A switch box on a grain machine is closed by a screwed lid on a foam gasket. The box's walls are only 1.5 mm thick, too narrow for foam to seal on. This part gives the gasket something to bear on.

From the middle of the box's open top, x along its length:

- Walls: 225 x 100 mm outside.
- Lid: four M4 screws on 204 x 80 mm. They go into threaded standoffs with a body of 7.1 mm, which are pressed into this part.
- Switchgear is fitted and replaced from above, after this part is in place. The widest device measures 81 mm across the box, at x = -36. Another, 58 mm across, reaches to x = 103.5. The mounting rail is 207 mm long and 35 mm wide.
- Dust and condensation outside.
- 200 a year.

Foam seals best on one unbroken flat face, so the part is a single frame, laser cut from 1.5 mm aluminium 5052. It is welded on top of all four walls and powder coated with them. Folding the walls inward instead would leave a gap at each corner.

The outside is 225 x 100 mm, flush with the walls. Along the sides the land is 8 mm wide. That leaves 84 mm across, so the 81 mm device passes with 1.5 mm a side, and 209 mm lengthwise, enough for the rail.

The standoffs need more metal than 8 mm. The frame therefore widens at its corners, where the opening steps in to 20 mm from the outside, and has four 7.1 mm holes on 204 x 80 mm. Between these corners the full-length part of the opening is still 60 mm wide, which lets the 58 mm device through at its end of the box.

The part in build123d (millimetres):

```python
"""Box rim. One flat frame, welded on all four walls, on which the whole gasket bears."""

from build123d import *

LID_L = 230
LID_W = 105
BOX_T = 1.5
BOX_L = LID_L - 5
BOX_W = LID_W - 5
STANDOFF_D = 7.1  # self-clinching, M4: the screws clamp the lid on four of them
LEDGE = 8  # the rim is the gasket's land, so wide all round
EAR = 20  # it widens at the corners for the standoffs
LID_SCREWS = (204, 80)
corner = 1
hole = STANDOFF_D
thickness = BOX_T

with BuildPart() as frame:
    with BuildSketch():
        RectangleRounded(BOX_L, BOX_W, corner)
        RectangleRounded(BOX_L - 2 * EAR, BOX_W - 2 * LEDGE, 2, mode=Mode.SUBTRACT)
        RectangleRounded(BOX_L - 2 * LEDGE, BOX_W - 2 * EAR, 2, mode=Mode.SUBTRACT)
        with GridLocations(*LID_SCREWS, 2, 2):
            Circle(hole / 2, mode=Mode.SUBTRACT)
    extrude(amount=thickness)

result = frame.part
```
